A 9 kg electric motor hangs on its machine by this end piece, which also carries the front bearing. Distances run back from the mounting face; angles run anticlockwise from the horizontal, seen from the shaft end.

- Face to NEMA 56C: pilot 114.3 mm, four 3/8-16 threads on 149.2 mm at 45°. Nothing may stand beyond the 4 mm pilot.
- Bearing 40 mm in diameter, from 3 to 15 mm. It takes 495 N sideways and 220 N along the shaft, and its outer ring must not move.
- A steel retainer behind the ring has M5 threads 26.5 mm either side of the axis, at 0° and 180°.
- The shaft passes at 17 mm diameter.
- The shell starts at 26.5 mm: register 135 x 4.5 mm, with a notch 6.4 mm wide at 270°, out to 66.8 mm radius and 8.5 mm deep from the shell's end.
- Two M5 through bolts arrive at 58.5 mm radius, 112° and 292°, their tips at 7 mm.
- IP54; 12,000 a year.

With this many bosses and 12,000 pieces a year, the shield is die cast in aluminium. The pilot, face, spigot, bearing seat and holes are then machined.

The bearing seat is 11.7 mm deep for a 12 mm ring. The ring stands 0.3 mm proud, so the retainer clamps it and not the hub, and it holds thrust both ways. The retainer's screw heads sit in recesses in the raised nose, below the pilot's end.

The end wall is 4 mm thick. Four ribs run from the hub toward the mounting lugs, where the bearing's load leaves. The lugs give the 3/8-16 threads 19.5 mm of length, about two diameters, since aluminium threads are weaker than the steel screws.

The through bolts' holes are blind and leave 3.5 mm of metal under the face, so water has no way in there.

A 134.94 mm spigot centres the shell. A 6 mm lug beyond it enters the notch and keeps the face square to the feet.

The model, in FreeCAD:

```python
"""Drive shield. The mounting face is at z = 0 and z runs forward, so distances back from the face are negative."""

import math

import FreeCAD as App
import Part
from FreeCAD import Vector

PILOT_D, PILOT_H = 114.26, 4
LUG_CIRCLE = 149.2
LUG_THREAD = 9.525
BODY_D = 140
SHELL_FRONT = -26.5
REGISTER_D = 135
CHAMFER = 0.5
INDEX_ANGLE, INDEX_R, INDEX_LUG, INDEX_L = 270, 66.2, (3.2, 6), 3.5
BODY_R = BODY_D / 2
SPIGOT_R = REGISTER_D / 2 - 0.03
SPIGOT_L = 4
ROOM_R = 65
WALL = 4
BEARING_D = 40
BEARING_W = 12
HUB_R = 24.5
SEAT_R, RELIEF_R = BEARING_D / 2 + 0.01, 17  # H7 seat for the outer ring, and room for the inner one
BOLT_R = 58.5
BOLT_ANGLES = (112, 292)
NOTCH_W = 16
LUG_R, LUG_L, LUG_SINK, NOTCH_R, NOTCH_DEPTH = 8.3, 20, 10.5, 58, 7
NOSE_R, NOSE_H, SHAFT_HOLE_D, FACE_SCREW_R = 32, 2, 18, 26.5
POCKET_R, POCKET_SIZE, POCKET_DEPTH = 45.5, (13, 14), 1.5  # three shallow pockets in the face
FRONT_SEAT = -3
BOLT_BOSS_END = -17
BOLT_THREAD_L = 12
BOLT_SINK = 7
BEARING_AT = FRONT_SEAT - BEARING_W
HUB_END = BEARING_AT + 0.3  # short of the outer ring, so that the retainer clamps the ring

LUG_ANGLES = (45, 135, 225, 315)
NOTCH_ANGLES = (0, 90, 180, 270)
SCREW_ANGLES = (0, 180)
UP, DOWN = Vector(0, 0, 1), Vector(0, 0, -1)


def outline(points, radius=0, corners=()):
    """A closed wire through the points; those numbered in corners are rounded."""
    path = []
    for i, p in enumerate(points):
        if i in corners:
            a = (points[i - 1] - p).normalize()
            b = (points[(i + 1) % len(points)] - p).normalize()
            half = a.getAngle(b) / 2
            run = radius / math.tan(half)
            middle = p + (a + b).normalize() * (radius / math.sin(half) - radius)
            path.append((p + a * run, middle, p + b * run))
        else:
            path.append((p,))
    edges = []
    for i, piece in enumerate(path):
        edges.append(Part.LineSegment(path[i - 1][-1], piece[0]).toShape())
        if len(piece) > 1:
            edges.append(Part.Arc(*piece).toShape())
    return Part.Wire(edges)


def turned(points, radius=0, corners=()):
    """Revolves an outline of (radius, z) points about z; the points numbered in corners are rounded."""
    section = outline([Vector(r, 0, z) for r, z in points], radius, corners)
    return Part.Face(section).revolve(Vector(0, 0, 0), UP, 360)


def polar(shape, radius, angles):
    """Copies of a shape on a circle about z."""
    moved = shape.translated(Vector(radius, 0, 0))
    return [moved.rotated(Vector(0, 0, 0), UP, angle) for angle in angles]


def levels(z, height, taper):
    """Both ends of a tapered block, as z and the growth of its outline there."""
    return (z, 0), (z + height, -abs(height) * math.tan(math.radians(taper)))


def block(size, radius, z, height, taper):
    """A tapered block on a rectangle with rounded corners."""
    wires = []
    for level, grow in levels(z, height, taper):
        x, y = size[0] / 2 + grow, size[1] / 2 + grow
        points = [Vector(-x, -y, level), Vector(x, -y, level), Vector(x, y, level), Vector(-x, y, level)]
        wires.append(outline(points, radius + grow, range(4) if radius else ()))
    return Part.makeLoft(wires, True, True)


def slot(length, width, z, height, taper):
    """A tapered block on a slot along x; length is between the centres of its ends."""
    wires = []
    x = length / 2
    for level, grow in levels(z, height, taper):
        r = width / 2 + grow
        a, b = Vector(-x, -r, level), Vector(x, -r, level)
        c, d = Vector(x, r, level), Vector(-x, r, level)
        wires.append(Part.Wire([
            Part.LineSegment(a, b).toShape(),
            Part.Arc(b, Vector(x + r, 0, level), c).toShape(),
            Part.LineSegment(c, d).toShape(),
            Part.Arc(d, Vector(-x - r, 0, level), a).toShape(),
        ]))
    return Part.makeLoft(wires, True, True)


def lugged_body():
    """The round body with its four lugs, filleted at their roots."""
    wires = []
    for z, grow in levels(-LUG_L, LUG_L, 1):
        body, lug, root = BODY_R + grow, LUG_R + grow, 6 - grow
        centre = Vector(LUG_CIRCLE / 2, 0, z)
        reach = body + root
        angle = math.acos((reach**2 + centre.x**2 - (lug + root)**2) / (2 * reach * centre.x))
        sides = []
        for a in (-angle, angle):
            fillet_centre = Vector(reach * math.cos(a), reach * math.sin(a), z)
            on_body = Vector(body * math.cos(a), body * math.sin(a), z)
            on_lug = centre + (fillet_centre - centre) * (lug / (lug + root))
            inward = (on_body - fillet_centre) + (on_lug - fillet_centre)
            sides.append([on_body, fillet_centre + inward.normalize() * root, on_lug])
        quarter = sides[0] + [centre + Vector(lug, 0, 0)] + sides[1][::-1]
        quarter.append(Vector(body * math.cos(math.pi / 4), body * math.sin(math.pi / 4), z))
        points = [App.Rotation(UP, turn).multVec(p) for turn in LUG_ANGLES for p in quarter]
        points.append(points[0])
        wires.append(Part.Wire([Part.Arc(*points[i:i + 3]).toShape() for i in range(0, len(points) - 1, 2)]))
    return Part.makeLoft(wires, True, True)


def index_lug(tip, root):
    """The lug beyond a shield's spigot; it runs down the inside as a rib."""
    lug = block(INDEX_LUG, 1, tip, root - tip, -1)
    return polar(lug, INDEX_R - INDEX_LUG[0] / 2, [INDEX_ANGLE])[0]


def drive_casting():
    back = SHELL_FRONT - SPIGOT_L
    spigot = turned([(0, -LUG_L), (BODY_R - 0.5, -LUG_L), (BODY_R - 0.7, SHELL_FRONT), (SPIGOT_R, SHELL_FRONT),
                     (SPIGOT_R, back + CHAMFER), (SPIGOT_R - CHAMFER, back), (0, back)])
    pilot = PILOT_D / 2
    face = turned([(0, -1), (pilot, -1), (pilot, PILOT_H - 0.5), (pilot - 0.5, PILOT_H), (pilot - 2.7, PILOT_H), (pilot - 3.3, 0),
                   (NOSE_R + 1, 0), (NOSE_R, NOSE_H), (0, NOSE_H)], 1, [5, 6, 7])
    shield = lugged_body().fuse(spigot).removeSplitter()
    shield = shield.fuse(face).removeSplitter()
    # the room inside, round the bearing hub
    shield = shield.cut(turned([(0, HUB_END), (HUB_R, HUB_END), (HUB_R + 0.6, -WALL), (ROOM_R - 0.8, -WALL),
                                (ROOM_R, back), (0, back)], 2, [2, 3]))
    shield = shield.fuse(index_lug(back - INDEX_L, -NOTCH_DEPTH - 1)).removeSplitter()
    # backing of the notches, bosses and ribs
    top = 1 - WALL
    backing = block((13, NOTCH_W + 7), 3, top, -NOTCH_DEPTH - 1, 3)
    shield = shield.fuse(polar(backing, NOTCH_R + 3, NOTCH_ANGLES)).removeSplitter()
    bolt_boss = slot(5, 10.5, top, BOLT_BOSS_END - top, 2)
    shield = shield.fuse(polar(bolt_boss, BOLT_R + 2.5, BOLT_ANGLES)).removeSplitter()
    boss_l = top - HUB_END
    screw_boss = Part.makeCone(6.5, 6.5 - boss_l * math.tan(math.radians(3)), boss_l, Vector(0, 0, top), DOWN)
    shield = shield.fuse(polar(screw_boss, FACE_SCREW_R, SCREW_ANGLES)).removeSplitter()
    rib = block((ROOM_R - HUB_R + 3, 3.5), 0, top, -8, 3)
    shield = shield.fuse(polar(rib, (HUB_R + ROOM_R) / 2, LUG_ANGLES)).removeSplitter()

    notch = block((2 * NOTCH_W, NOTCH_W - 1), 6, -NOTCH_DEPTH, NOTCH_DEPTH, -3)
    shield = shield.cut(polar(notch, NOTCH_R + NOTCH_W, NOTCH_ANGLES)).removeSplitter()
    # round the notch floors, but not along the outside of the body
    floor_edges = [e for e in shield.Edges
                   if all(abs(v.Z + NOTCH_DEPTH) < 0.01 for v in e.Vertexes)
                   and abs(e.CenterOfMass.z + NOTCH_DEPTH) < 0.01
                   and math.hypot(e.CenterOfMass.x, e.CenterOfMass.y) < BODY_R - 1]
    shield = shield.makeFillet(1, floor_edges)

    pocket = block(POCKET_SIZE, 1.5, 0, -POCKET_DEPTH, 10)
    shield = shield.cut(polar(pocket, POCKET_R, (90, 210, 330))).removeSplitter()
    seat = slot(4, 10.5, 0, NOSE_H, -10)  # seats of the face screws
    return shield.cut(polar(seat, FACE_SCREW_R + 2, SCREW_ANGLES)).removeSplitter()


shield = drive_casting()
# the outer ring's seat, relieved for the inner ring
shield = shield.cut(turned([(0, HUB_END), (SEAT_R + CHAMFER, HUB_END), (SEAT_R, HUB_END + 2 * CHAMFER), (SEAT_R, FRONT_SEAT),
                            (RELIEF_R, FRONT_SEAT), (RELIEF_R - 0.5, FRONT_SEAT + 1.5), (0, FRONT_SEAT + 1.5)], 0.8, [5]))
shield = shield.cut(Part.makeCylinder(SHAFT_HOLE_D / 2, 10, Vector(0, 0, FRONT_SEAT)))

lug_hole = Part.makeCylinder(LUG_THREAD / 2, LUG_L + 1, Vector(0, 0, 0), DOWN)
lug_sink = Part.makeCone(LUG_SINK / 2, 0, LUG_SINK / 2, Vector(0, 0, 0), DOWN)
for tool in (lug_hole, lug_sink):
    shield = shield.cut(polar(tool, LUG_CIRCLE / 2, LUG_ANGLES))

screw_hole = Part.makeCylinder(2.75, 20, Vector(0, 0, HUB_END - 1))
shield = shield.cut(polar(screw_hole, FACE_SCREW_R, SCREW_ANGLES))

bolt_end = Vector(0, 0, BOLT_BOSS_END)
bolt_thread = Part.makeCylinder(2.5, BOLT_THREAD_L, bolt_end)  # M5
bolt_sink = Part.makeCone(BOLT_SINK / 2, 0, BOLT_SINK / 2, bolt_end)
bolt_drill = Part.makeCylinder(2.1, BOLT_THREAD_L + 1.5, bolt_end)
for tool in (bolt_thread, bolt_sink, bolt_drill):
    shield = shield.cut(polar(tool, BOLT_R, BOLT_ANGLES))

result = shield.removeSplitter()
Part.show(result)
```
